Three gears in a robot's wrist run in oil behind this lid. The housing's joint face is egg-shaped: arcs of 141 and 108 mm radius with centres 352 mm apart, joined by tangents, with 13 M8 threads on a line 10 mm inside the edge. From the large arc's centre toward the small one, the gears lie at 0, 155 and 285 mm, with tip radii of 67, 92 and 42. They stand 22 mm out of the joint face, and two shaft ends 26 mm. The oil is filled and drained through the lid by M16×1.5 plugs with the wrist level. The lid carries no gear load; wood dust surrounds it. Make 400 a year.

Since no bearing sits in it, the lid can be light: A356, sand-cast round a core with a 7 mm wall. The inside is 29 mm deep, which clears the shaft ends by 3 mm, and its sides pass the largest gear with about 9 mm.

The rim is some 20 mm wide, so the joint seals on both sides of the screws. Thirteen 9 mm holes have spot faces 12 mm above the joint, sunk into scallops in the sloping side. The joint face has to be milled in one pass, so seven of the holes are counterbored from that side, 4.5 mm below the finished face, and the fixture's screws lie below the cutter. They must be M6 countersunk ones: an M8 cap head, 8 mm high, would stand over 3 mm into the cutter's way.

The drain is 92 mm below the gears' line, in a wall thickened inward to 14 mm for its thread. The filler is 25 mm above the line, on an outer boss. Three low round bosses mark the shafts outside.

The part in build123d (millimetres):

```python
"""Wrist gear lid. The origin lies on the large arc's axis, 150 inside the joint face, which is at y = -150. The lid stands toward -y, the small arc lies toward -x, and z is up."""

import math
from collections import namedtuple
from functools import cache
from build123d import *

BackFace = namedtuple("BackFace", "name side at d floor top through")
FarChamfer = namedtuple("FarChamfer", "name side at d floor top")  # 30 degrees, at the end of a bore that faces away from the tool
EdgeBreak = namedtuple("EdgeBreak", "name side at d floor top corner", defaults=(None,))  # 45 degrees, round a face; corner: the centre of one of an oblong's four arcs
Pocket = namedtuple("Pocket", "name side at size radius floor top cored", defaults=(False,))
Holes = namedtuple("Holes", "name side points d top depth kind pitch place", defaults=("drill", 0, Location()))  # place: of a pattern that stands askew
PITCH = {3: 0.5, 4: 0.7, 5: 0.8, 6: 1, 8: 1.25, 10: 1.5, 12: 1.75, 16: 2, 20: 2.5, 24: 3, 36: 2, 110: 2}
FINE = 1.5  # pitch of plugs, glands and sockets
CLEAR = {3: 3.2, 4: 4.5, 5: 5.5, 6: 6.6, 8: 9, 10: 11, 12: 13.5, 16: 17.5, 20: 22, 24: 26}
STOCK = 4  # left on cast faces that are machined
PRINT = 35  # how far a core stands in the drag
LEAD_IN = 0.8  # chamfer at the mouth of every seat
MIDDLE = (0, 0)


def polar(radius, angle, at=MIDDLE):
    return at[0] + radius * math.cos(math.radians(angle)), at[1] + radius * math.sin(math.radians(angle))


def fixture_seats(side, screws, joint):
    """Every second screw hole of a cover is counterbored, so that the fixture's screws lie under the joint face while it is cut"""
    return Holes("fixture seats", side, screws[::2], 13.5, joint + int(side[0] + "1") * STOCK, STOCK + 4.5, "blind")


def egg_ring(big, small, apart, round_big, along, round_small):
    """Places round two circles and along their tangents; the small circle lies at (apart, 0)."""
    edge = math.degrees(math.acos((big - small) / abs(apart)))
    far = (abs(apart), 0)
    a, b = polar(big, edge), polar(small, edge, far)
    places = [polar(big, edge + (360 - 2 * edge) * k / (round_big - 1)) for k in range(round_big)]
    places += [polar(small, edge - 2 * edge * k / (round_small - 1), far) for k in range(round_small)]
    for k in range(1, along + 1):
        u, v = (p + (q - p) * k / (along + 1) for p, q in zip(a, b))
        places += [(u, v), (u, -v)]
    return [(u if apart > 0 else -u, v) for u, v in sorted(places, key=lambda p: math.atan2(p[1], p[0] - far[0] / 2))]


Gear = namedtuple("Gear", "module teeth shift start end thinning", defaults=(0.02,))


def centres(a, b):
    return a.module * (a.teeth + b.teeth) / 2


PINION_5, IDLER, WHEEL_5 = (Gear(2, count, 0, -172, -154, 0.08) for count in (40, 90, 65))  # the three gears behind the lid
IDLER_AT = (-centres(IDLER, WHEEL_5), 0)
MOTOR_5_AT = (IDLER_AT[0] - centres(PINION_5, IDLER), 0)
CHEEK_RADII = (141, 108)
CHEEK_LENGTH = -352
CHEEK_RIM = 20
GEAR_JOINT = -150
GEAR_LID_SPREAD = (5, 2, 4)
GEAR_LID_SEAT = GEAR_JOINT - 12
GEAR_LID_SCREWS = egg_ring(131, 98, CHEEK_LENGTH, *GEAR_LID_SPREAD)
GEAR_LID_TOP = -186
LID_WALL = 7
OIL_PLUGS_5 = [((-45, -92), GEAR_LID_TOP + 4), ((-222, 25), GEAR_LID_TOP - 4)]  # drain and filler, with their seats
GEAR_LID_CUTS = [
    Pocket("joint face", "+Y", (-160, 0), (660, 330), 40, GEAR_JOINT, GEAR_JOINT + STOCK),
    Holes("screw holes", "+Y", GEAR_LID_SCREWS, CLEAR[8], GEAR_JOINT + STOCK, 20),
    fixture_seats("+Y", GEAR_LID_SCREWS, GEAR_JOINT),
    Holes("screw seats", "-Y", GEAR_LID_SCREWS, 14, GEAR_LID_SEAT - 2, 2, "spot"),
    *[Holes("oil plug seat", "-Y", [at], 26, level - 4, 4, "spot") for at, level in OIL_PLUGS_5],
    *[Holes("oil plug thread", "-Y", [at], 16, level, 14, "tap through", FINE) for at, level in OIL_PLUGS_5],
]
WAYS = {sign + axis: Vector(*(way * (axis == a) for a in "XYZ")) for axis in "XYZ" for sign, way in (("+", 1), ("-", -1))}
CUT = Mode.SUBTRACT


def point(side, at, level):
    place = list(at)
    place.insert("XYZ".index(side[-1]), level)
    return Vector(*place)


def plane(side, level=0, at=MIDDLE):
    return Plane(origin=point(side, at, level), x_dir=WAYS["+Y" if side[-1] == "X" else "+X"], z_dir=WAYS[side])


def seat(side, level=0, at=MIDDLE):
    return plane(side, level, at).location


def outline(corners, place=lambda u, v: Vector(u, v)):
    """A face through corners (u, v) or (u, v, radius)."""
    spots, runs = [place(*c[:2]) for c in corners], []
    for k, (corner, here) in enumerate(zip(corners, spots)):
        if len(corner) == 2:
            runs.append([here])
            continue
        back, on = (spots[k - 1] - here).normalized(), (spots[(k + 1) % len(spots)] - here).normalized()
        half = math.radians(back.get_angle(on)) / 2
        leg, crown = corner[2] / math.tan(half), corner[2] / math.sin(half) - corner[2]
        runs.append([here + back * leg, here + (back + on).normalized() * crown, here + on * leg])
    edges = []
    for run, following in zip(runs, runs[1:] + runs[:1]):
        edges += [Edge.make_three_point_arc(*run)] if len(run) == 3 else []
        edges.append(Edge.make_line(run[-1], following[0]))
    return Face(Wire(edges))


def oblong(width, height, radius):
    with BuildSketch() as sketch:
        if 2 * radius < min(width, height):
            RectangleRounded(width, height, radius)
        else:
            SlotOverall(max(width, height), min(width, height), rotation=90 * (height > width))
    return sketch.sketch.face()


def egg(big, small, apart):
    """Two circles joined by their tangents; the small one lies at (apart, 0)."""
    way = 0 if apart > 0 else 180
    edge = math.degrees(math.acos((big - small) / abs(apart)))
    a, b, c = (polar(big, way + turn) for turn in (edge, 180, -edge))
    d, e, f = (polar(small, way + turn, (apart, 0)) for turn in (-edge, 0, edge))
    return Face(Wire([Edge.make_three_point_arc(a, b, c), Edge.make_line(c, d), Edge.make_three_point_arc(d, e, f), Edge.make_line(f, a)]))


def egg_body(side, radii, apart, steps, edge=0, at=MIDDLE):
    """A drafted egg through steps (level, inset); edge rounds its last face."""
    with BuildPart() as part:
        loft([plane(side, level, at) * egg(radii[0] - inset, radii[1] - inset, apart) for level, inset in steps], ruled=True)
        if edge:
            ends = part.faces().sort_by(Axis((0, 0, 0), WAYS[side]))
            fillet(ends[-1 if steps[-1][0] > steps[0][0] else 0].edges(), edge)
    return part.part


def revolved(profile, axis="Z", at=MIDDLE, mode=Mode.ADD):
    """Revolves corners (diameter, level) or (diameter, level, radius), at one place or at a list of them."""
    section = outline(profile, lambda d, level: point(axis, (0, -d / 2), level))
    shape = Solid.revolve(section, 360, Axis((0, 0, 0), WAYS["+" + axis]))
    add([Pos(point(axis, place, 0)) * shape for place in (at if isinstance(at, list) else [at])], mode=mode)


def solid(profile):
    """Closes an outer profile on the axis."""
    return [(0, profile[0][1]), *profile, (0, profile[-1][1])]


def boss(axis, at, d, start, end, draft=0, edge=0, mode=Mode.ADD):
    """A round boss that narrows from start to end."""
    tip = d - 2 * abs(end - start) * math.tan(math.radians(draft))
    revolved(solid([(d, start), (tip, end, edge) if edge else (tip, end)]), axis, at, mode)


def cutters(cut):
    """What one machined feature takes away. Threads stand at their major diameter."""
    if isinstance(cut, Holes):
        steps = [(cut.d, 0.5), (cut.d, -cut.depth - (0 if cut.kind in ("tap", "spot", "blind") else 0.5))]
        if cut.kind == "blind":
            steps.append((cut.d / 2, -cut.depth - 0.15 * cut.d))  # the drill's point
        if cut.kind == "tap":
            pitch = cut.pitch or PITCH[cut.d]
            steps += [(cut.d - pitch, -cut.depth), (cut.d - pitch, -cut.depth - 2 * pitch)]
        profile, spots = solid(steps), [cut.place * seat(cut.side, cut.top, at) for at in cut.points]
    else:
        height, spots = abs(cut.top - cut.floor), [seat(cut.side, cut.floor, cut.at)]
        if isinstance(cut, Pocket):
            return [spots[0] * Solid.extrude(oblong(*cut.size, cut.radius), (0, 0, height + 1))]
        if isinstance(cut, BackFace):
            profile = solid([(cut.d, 0), (cut.d, height)])
        elif isinstance(cut, FarChamfer):
            profile = solid([(cut.d + 2 * (height - level) * math.tan(math.radians(30)), level) for level in (-0.5, height + 0.5)])
        elif isinstance(cut, EdgeBreak):
            profile = [(cut.d - 2 * level, level) for level in (height + 1, -1)] + [(cut.d + 2, height + 1)]
        else:
            wall, island = [(cut.d, 0), (cut.d, height + 1)], [(cut.island, height + 1), (cut.island, 0)]
            if cut.fit and cut.island:
                island[:1] = [(cut.island - 2 * LEAD_IN - 2, height + 1), (cut.island, height - LEAD_IN)]
            elif cut.fit:
                wall[1:] = [(cut.d, height - LEAD_IN), (cut.d + 2 * LEAD_IN + 2, height + 1)]
            profile = wall + island
    shape = Solid.revolve(outline(profile, lambda d, z: Vector(d / 2, 0, z)), 360, Axis.Z)
    return [spot * shape for spot in spots]


def machine(cuts):
    """Takes the machined features off the part in hand."""
    if cuts:
        add([shape for cut in cuts for shape in cutters(cut)], mode=CUT)


@cache
def gear_lid_skin():
    with BuildPart() as part:
        add(egg_body("+Y", CHEEK_RADII, CHEEK_LENGTH, [(GEAR_JOINT + STOCK, 0), (GEAR_JOINT - 16, 1), (GEAR_LID_TOP, 17)], 14))
        add(egg_body("+Y", (64, 56), CHEEK_LENGTH - 20, [(GEAR_LID_TOP + 2, 0), (GEAR_LID_TOP - 3, 4)]))
        for at, d in ((MIDDLE, 150), (IDLER_AT, 76), (MOTOR_5_AT, 54)):
            boss("Y", at, d, GEAR_LID_TOP + 2, GEAR_LID_TOP - 6, 35)
        boss("Y", OIL_PLUGS_5[1][0], 42, GEAR_LID_TOP + 2, OIL_PLUGS_5[1][1] - 2, 25)
        boss("Y", egg_ring(*CHEEK_RADII, CHEEK_LENGTH, *GEAR_LID_SPREAD), 39, GEAR_LID_TOP - 1, GEAR_LID_SEAT - 2, 2, mode=CUT)
    return part.part


@cache
def gear_lid_core():
    with BuildPart() as part:
        add(egg_body("+Y", CHEEK_RADII, CHEEK_LENGTH, [(GEAR_JOINT + PRINT, CHEEK_RIM + 2), (GEAR_JOINT + STOCK, CHEEK_RIM), (GEAR_LID_TOP + LID_WALL, CHEEK_RIM + 7)], 4))
        boss("Y", OIL_PLUGS_5[0][0], 36, GEAR_LID_TOP + 4, GEAR_LID_TOP + 18, 3, mode=CUT)
    return part.part


with BuildPart() as part:
    add(gear_lid_skin())
    add(gear_lid_core(), mode=CUT)
    machine(GEAR_LID_CUTS)

result = part.part
```
